- Two of these, above and below, guide the outer arm of a sliding idler yoke in a model excavator's track.
- Datum: x = 0 at the machine's slewing axis, y = 0 on the yoke's centre line, z outward from the chain's middle.
- Yoke: 10 mm high; arm from z = 9.7 to 14.2. It covers x = -164 to -124 and can move about 3 mm toward +x.
- Side plate: inner face at z = 14.5, with holes for M2 screws at x = -157, -138 and -121, y = ±8.5. The screws reach 4 mm past that face.
- The turning wheel and the chain fill the space out to z = 8.5.
- Load: up to 105 N up or down, from the wheel's axle at x = -158.
- Wet sand; seldom greased.
- 600 a year.

The rail is a plain bar with three M2 threads, so it is laser-cut from 4 mm stainless 304 and drilled in a jig. It does not rust onto the yoke, and the cut edge itself is the running face.

Four millimetres suit both sides: the screws find their full thread, and the rail reaches from the plate to z = 10.5. There it covers 3.7 mm of the arm and stays 2 mm clear of wheel and chain.

It is 6.7 mm high about its screw line. That puts its edge 5.15 mm from the centre line and leaves 0.15 mm of play to the yoke, so fine grit does not lock it.

The length of 48 mm, from x = -165 to -117, guides the arm over its whole travel. The 105 N come in at the axle, 6 mm from the arm's end, so only about 3 × 6 = 18 mm of the arm bears. The pressure peaks at that end with 2 × 105 / (18 × 3.7) = 3.2 MPa, still little for metal on metal. The section is the same above and below its middle, so one piece serves both places.

CAD program (FreeCAD, mm):

```python
"""Guide rail. x is the machine's; y = 0 is the rail's screw line, 8.5 from the yoke's centre line; z = 0 is its inner face, 10.5 from the chain's middle."""

import FreeCAD as App
import Part
from FreeCAD import Vector

GUIDE_Y, GUIDE_SCREWS_X, GUIDE_T = 8.5, (-157, -138, -121), 4
YOKE_H = 10

x0, x1 = GUIDE_SCREWS_X[0] - 8, GUIDE_SCREWS_X[-1] + 4
y0, y1 = YOKE_H / 2 + 0.15 - GUIDE_Y, GUIDE_Y - YOKE_H / 2 - 0.15

rail = Part.makeBox(x1 - x0, y1 - y0, GUIDE_T, Vector(x0, y0, 0))
rail = rail.makeFillet(1, [e for e in rail.Edges if e.BoundBox.ZLength > GUIDE_T / 2])
rail = rail.cut([Part.makeCylinder(2 / 2, GUIDE_T, Vector(x, 0, 0)) for x in GUIDE_SCREWS_X])

result = rail
Part.show(result)
```
